The fast arm of a weeding robot has three shoulders, and at each one this piece joins a servo's shaft to a light tube. The shaft is 14 mm thick and offers 22 mm of length, with a 5 × 16 mm key standing 2 mm proud. The tube is 16 mm outside, points straight out from the shaft's axis, and is located by a 3 mm cross pin parallel to the shaft, 54 mm out. Torque reverses constantly and peaks at 10 Nm, so no play may develop. With the arm level, an inductive sensor with a range of 4 mm on all metals looks down from 20.5 mm above the shaft's axis, 28 mm out. 36 pieces a year, outdoors.

Reversing torque would hammer a loose key, so the hub also clamps. A 1.6 mm slit runs from the bore out through the tail, and an M5 screw 17 mm behind the shaft's axis draws it shut. The key alone would hold: 10 Nm at 7 mm is 1.4 kN, or about 65 MPa on its straight flank.

6061-T6 keeps the moving mass low. The body is 22 mm wide, the shaft's full length, and is milled from solid. The tube sits 35 mm deep in a 16.1 mm socket, which leaves 0.05 mm all round for epoxy and nearly 3 mm of wall. The reamed pin hole fixes length and twist while the glue cures.

The upper side is one flat, 17 mm above the axis, so the sensor sees it across 3.5 mm. The lower side slopes up toward the nose, where the full height isn't needed. Bore, thread and socket stay free of anodising.

The model, in build123d:

```python
"""Arm hub. The shaft's axis is Z, with the origin at half the hub's width; +X points out along the tube, and +Y points down."""

import math
from itertools import groupby
from build123d import *

X, Y, Z = Vector(1, 0, 0), Vector(0, 1, 0), Vector(0, 0, 1)
UP = (Align.CENTER, Align.CENTER, Align.MIN)
PITCH = {3: 0.5, 4: 0.7, 5: 0.8, 6: 1, 8: 1.25, 10: 1.5}  # ISO 261, coarse
CLEAR = {3: 3.4, 4: 4.5, 5: 5.5, 6: 6.6, 8: 9, 10: 11}  # ISO 273, medium
CORE = {3: 2.5, 4: 3.3, 5: 4.2, 6: 5, 8: 6.8, 10: 8.5}  # tap drills
LEAD = 0.5  # lead-in chamfer
SLIP = 0.03  # added to the cross pin's hole, so that the pin slides in
UPPER_ARM = 480
SERVO_SHAFT = 14
SERVO_KEY = (5, 16, 3, 2.3)
ARM_HUB_TAIL, ARM_HUB_NOSE, ARM_HUB_H, ARM_HUB_W, ARM_SOCKET, CLAMP_SCREW_X, SLIT = 27, 66, 34, 22, 35, -17, 1.6
ARM_D = 16
BOND = 0.1
ELBOW_BACK = 31
ARM_PIN, ARM_PIN_IN = (3, 20), 12  # the cross pin's diameter and length, and how far it lies behind the nose
ARM_START = ARM_HUB_NOSE - ARM_SOCKET


def facing(at, z, x=None):
    return Location(Plane(origin=Vector(at), x_dir=x, z_dir=Vector(z)))


def outline(corners):
    """A face from its corners (x, y), or (x, y, radius) where one is rounded."""
    points, turns, edges = [Vector(c[0], c[1]) for c in corners], [], []
    for k, corner in enumerate(corners):
        p, r = points[k], corner[2] if len(corner) > 2 else 0
        a, b = (points[k - 1] - p).normalized(), (points[(k + 1) % len(points)] - p).normalized()
        half = math.radians(a.get_angle(b)) / 2
        turns.append((p + a * r / math.tan(half), p + (a + b).normalized() * (r / math.sin(half) - r), p + b * r / math.tan(half)) if r else (p, None, p))
    for (start, middle, end), after in zip(turns, turns[1:] + turns[:1]):
        if middle is not None:
            edges.append(Edge.make_three_point_arc(start, middle, end))
        if (after[0] - end).length > 1e-6:
            edges.append(Edge.make_line(end, after[0]))
    return Face(Wire(edges))


def hole(at, along, d, depth, **more):
    return {"at": tuple(at), "along": tuple(along), "d": d, "depth": depth, **more}


def tapped(at, along, m, depth, pitch=None):
    """A thread of that depth; the drill goes three pitches further."""
    core = m - pitch if pitch else CORE[m]
    return hole(at, along, core, depth + 3 * (pitch or PITCH[m]), tap=m, tap_depth=depth, **({"pitch": pitch} if pitch else {}))


def tapped_through(at, along, m, t, pitch=None):
    return tapped(at, along, m, t + 2 * (pitch or PITCH[m]), pitch)


def drill(holes):
    """Sinks the holes into the part that is being built."""
    for _, alike in groupby(holes, lambda h: {**h, "at": 0, "along": 0}):
        h, *more = alike
        d, places = h.get("ream", h["d"]), [facing(each["at"], each["along"]) for each in (h, *more)]
        with Locations(*places):
            Cylinder(d / 2, h["depth"], align=UP, mode=Mode.SUBTRACT)
            if "tap" in h:
                Cylinder(h["tap"] / 2, h["tap_depth"], align=UP, mode=Mode.SUBTRACT)
            if "countersink" in h:
                Cone(h["countersink"] / 2, 0, h["countersink"] / 2, align=UP, mode=Mode.SUBTRACT)
            if not h.get("flat"):
                with Locations((0, 0, h["depth"])):
                    Cone(d / 2, 0, 0.3 * d, align=UP, mode=Mode.SUBTRACT)


ARM_HUB_HOLES = [tapped_through((CLAMP_SCREW_X, ARM_HUB_H / 2, 0), -Y, 5, ARM_HUB_H), hole((CLAMP_SCREW_X, ARM_HUB_H / 2, 0), -Y, CLEAR[5], ARM_HUB_H / 2, flat=True),
                 hole((ARM_HUB_NOSE, 0, 0), -X, ARM_D - 0.5, ARM_SOCKET, ream=ARM_D + BOND, flat=True, countersink=ARM_D + BOND + 2 * LEAD)]
ARM_PINS = (ARM_HUB_NOSE - ARM_PIN_IN, UPPER_ARM - ELBOW_BACK + ARM_PIN_IN)


def pin_hole(at, along, through):
    return hole(at, along, ARM_PIN[0] - 0.2, through + 1, ream=ARM_PIN[0] + SLIP)


ARM_HUB_PIN_HOLE = [pin_hole((ARM_PINS[0], 0, ARM_HUB_W / 2), -Z, ARM_HUB_W)]


def arm_hub_outline():
    h = ARM_HUB_H / 2
    return outline([(-ARM_HUB_TAIL, -h, 4), (ARM_HUB_NOSE, -h, 3), (ARM_HUB_NOSE, ARM_HUB_W / 2, 2), (ARM_START - 10, h, 20), (-ARM_HUB_TAIL, h, 4)])


with BuildPart() as hub:
    extrude(arm_hub_outline(), amount=ARM_HUB_W / 2, dir=Z, both=True)
    Cylinder(SERVO_SHAFT / 2, ARM_HUB_W, mode=Mode.SUBTRACT)
    chamfer(hub.edges().filter_by(lambda e: e.is_closed).group_by(Axis.Z)[-1], LEAD)
    Box(SERVO_SHAFT / 2 + SERVO_KEY[3], SERVO_KEY[0], ARM_HUB_W, align=(Align.MIN, Align.CENTER, Align.CENTER), mode=Mode.SUBTRACT)  # keyway DIN 6885
    Box(ARM_HUB_TAIL, SLIT, ARM_HUB_W, align=(Align.MAX, Align.CENTER, Align.CENTER), mode=Mode.SUBTRACT)
    drill(ARM_HUB_HOLES + ARM_HUB_PIN_HOLE)

result = hub.part
```
